A bin lifter is bolted to the front of an orchard platform through two hollow posts. Each post is 50 mm wide and 60 mm deep, with 4 mm walls. Two M16 bolts cross its depth, 50 and 306 mm above its foot. Design what carries the clamping force through the hollow at each bolt.

Each bolt is tightened to 40 kN. A full bin adds about 10 kN of pull on each upper one. At the front the lifter's frame bears flat on the post; at the back a plain M16 lock nut, 24 mm across flats, bears directly. Both faces must stay flat.

The post can be drilled to suit, and is welded and painted afterwards. Quantity: 160 a year.

Without support, 40 kN would draw the post's 4 mm walls together and the bolt would lose its tension. A tube round the bolt takes the force straight from face to face.

I choose 25 x 3.5 mm tube in S235, which welds easily to the post. Its 18 mm bore clears the M16 bolt by 2 mm. The section is π/4 × (25² − 18²) = 236 mm², so 40 kN gives 170 MPa, below the 235 MPa yield. If all of a full bin's 10 kN came on top, 50 kN would give 212 MPa, still below it. There is no room for the 70 kN that an 8.8 bolt could give, so the tightening limit has to stand on the drawing.

The outside diameter is larger than the nut's 24 mm flats, so the nut bears mainly on the sleeve; only its corners reach over the weld.

It is sawn to 62 mm, 2 mm over the depth of the post. Rolled posts vary by about 0.6 mm either way, and a sleeve sawn to 60 mm would be short in a deep one. So each sleeve stands about 1 mm proud of both faces, and is dressed flush after welding; the program shows it dressed, at 60 mm. It needs no other machining.

CAD program (CadQuery, mm):

```python
"""Tower sleeve."""

import cadquery as cq

SLEEVE = {16: (25, 3.5)}  # round a bolt through a hollow section
POST = (50, 60, 4)  # box, channel or angle section
SLEEVES = {"Tower sleeve": (16, POST[1])}  # bolt, length; each is dressed to its section as rolled


def make_sleeve(name):
    """Takes a bolt's pull, so that the section's walls keep their shape."""
    bolt, length = SLEEVES[name]
    d, wall = SLEEVE[bolt]
    return cq.Workplane("XY").circle(d / 2).circle(d / 2 - wall).extrude(length)


result = make_sleeve("Tower sleeve")
```
